Needed: a cover for the right-hand rack ear of a server, seen from the rear, 200,000 a year, flame class V-0. Dimensions are from the chassis centreline, its underside and the ear's front face.

- The ear is 1.0 mm sheet, reaching 241.3 mm out. It may be pierced above 30 mm height.
- A captive M5 rack screw sits at 232.55 mm out, 21.45 mm up. Its 9.5 mm head stands up to 17.7 mm forward when backed out. The cover must keep it from falling out, yet let a screwdriver in.
- A latch slides 2.2 mm towards the middle, 5.6 mm up. Its thumb tab, 3.5 mm wide and 5.6 mm high, rests from 233.5 to 237 mm out and stands 22 mm forward.
- The latch spring is 5 mm in diameter, its axis 7 mm forward. Its inner end needs a seat 214.8 mm out.

Neighbouring trim ends at 212.7 mm. People pull the server out by this cover, with 50 N at mid-height.

This is a hollow PC-ABS V0 moulding, open towards the ear, with 1.8 mm walls and 0.5° draft. It spans 213 to 241.3 mm and is 21 mm deep, stepping to 15 mm beside the trim.

Over the rack screw is an 8 mm hole. A screwdriver passes but the 9.5 mm head does not, and the inside of the front wall, at 19.2 mm, leaves the head 1.5 mm of play. The latch window is 5.7 mm wide: the 3.5 mm tab plus its 2.2 mm travel.

The inner side wall is the spring's seat, and a small rib 0.2 mm above the spring stops it climbing.

Two bosses at 35 mm height take 2.2 mm screws from behind. A 50 N pull at mid-height pivots the cap on its top edge, so the screws carry 50 x 21.45 / 7.9 = 136 N, or 68 N each. The boss tips, about 4.1 mm across with a 1.8 mm hole, see about 7 MPa.

The model, in CadQuery:

```python
"""Right ear cap."""

import cadquery as cq

WIDTH = 434.6
HEIGHT = 42.9
T = 1.0
SIDE = WIDTH / 2 - T  # inner face of a side wall
DRAFT = 0.5
RACK_W, RACK_HOLES, RACK_Z = 482.6, 465.1, (5.6, 21.45)
EAR_IN, EAR_DEPTH, EAR_WALL, EAR_TRAVEL = 213, 21, 1.8, 2.2
EAR_SCREWS, EAR_SCREW_Z = [224, 234.5], 35

inner, outer, step, w = EAR_IN, RACK_W / 2, SIDE + 2, EAR_WALL


def block(x, depth, inset=0):
    profile = (
        cq.Sketch()
        .rect(HEIGHT - 2 * inset, outer - x - 2 * inset)
        .vertices()
        .fillet(2.5 - inset)
    )
    return (
        cq.Workplane("ZX")
        .center(HEIGHT / 2, (x + outer) / 2)
        .placeSketch(profile)
        .extrude(depth - inset, taper=DRAFT)
    )


cap = (
    block(inner, 15)
    .union(block(step, EAR_DEPTH))
    .cut(block(inner, 15, w))
    .cut(block(step, EAR_DEPTH, w))
)

screws = [(x, EAR_SCREW_Z) for x in EAR_SCREWS]
bosses = (
    cq.Workplane("XZ", origin=(0, EAR_DEPTH - w, 0))
    .pushPoints(screws)
    .circle(4.4 / 2)
    .extrude(EAR_DEPTH - w, taper=DRAFT)
)
pilots = cq.Workplane("XZ").pushPoints(screws).circle(1.8 / 2).extrude(-7.5)
cap = cap.union(bosses).cut(pilots)

# rib that stops the latch spring climbing; the inner side wall is its seat
seat = (
    cq.Workplane("XZ", origin=(0, 15 - w, 0))
    .center(inner + (1 + 4.5) / 2, RACK_Z[0] + (2.7 + 4) / 2)
    .rect(4.5 - 1, 4 - 2.7)
    .extrude(10, taper=DRAFT)
)
cap = cap.union(seat)

latch = (233.5 - EAR_TRAVEL, 237)
openings = (
    cq.Workplane("XZ", origin=(0, EAR_DEPTH, 0))
    .pushPoints([(RACK_HOLES / 2, RACK_Z[1])])
    .circle(8 / 2)
    .pushPoints([(sum(latch) / 2, RACK_Z[0])])
    .rect(latch[1] - latch[0], 6)
    .extrude(w)
)

result = cap.cut(openings)
```
